A wheeled drawer cabinet tips forward too easily when a full drawer is open, and needs ballast worth at least 15 N m about its front wheels' axle line. Taking the carcass's front edge as datum, that line is at 42 mm, the drawer slides end at 402 mm, and the inner face of the rear wall, 18 mm fibreboard, is at 425 mm. The side walls are 364 mm apart, but the ballast comes in from the front after the slides are fitted, and they leave 346 mm between them. It rests on the cabinet's floor and must stay put when the wheels hit a threshold. Yearly need: 12,000, for dry offices.

Ballast works best far back, so it goes flat against the rear wall. Only 23 mm is free there, which calls for a dense material. In concrete, a 15 mm slab of the same width would have to be about 490 mm high; in steel, 150 mm does it.

The plate is 340 × 150 × 15 mm of mild steel, 6.0 kg. Its centre lies 375 mm behind the axle line, so it gives 6 × 9.81 × 0.375 = 22 N m. It passes between the slides with 3 mm a side and stands 8 mm clear of their rear ends.

It is plasma cut with 5 mm corner radii and painted black. The outline touches nothing that needs accuracy, so a rough cut will do; only the four holes are drilled, at 240 × 100 mm centres. They are 4.5 mm, countersunk for wood screws into the rear wall. The floor carries the weight, and the screws only keep the plate from falling forward.

The part in OpenSCAD (millimetres):

```openscad
// Counterweight. Its front face is y = 0, 410 mm behind the carcass's front edge, and y runs to the rear; the cabinet's floor is z = 0.

$fn = 96;

CLEAR = 4.5;
HEAD = 8;
WEIGHT_L = 340;
WEIGHT_H = 150;
WEIGHT_T = 15;
WEIGHT_R = 5;
WEIGHT_SCREWS = [240, 100];

eps = 0.01;

// Through hole with a 90 degree countersink, from z = 0 upwards
module csk_hole(depth) {
    translate([0, 0, -eps])
        cylinder(h = depth + 2 * eps, d = CLEAR);
    translate([0, 0, -eps])
        cylinder(h = HEAD / 2 + eps, r1 = HEAD / 2 + eps, r2 = 0);
}

module weight() {
    translate([0, 0, WEIGHT_H / 2])
        rotate([-90, 0, 0])
            difference() {
                linear_extrude(WEIGHT_T)
                    offset(r = WEIGHT_R)
                        square([WEIGHT_L - 2 * WEIGHT_R, WEIGHT_H - 2 * WEIGHT_R], center = true);

                for (x = [-1, 1], y = [-1, 1])
                    translate([x * WEIGHT_SCREWS[0] / 2, y * WEIGHT_SCREWS[1] / 2, 0])
                        csk_hole(WEIGHT_T);
            }
}

weight();
```
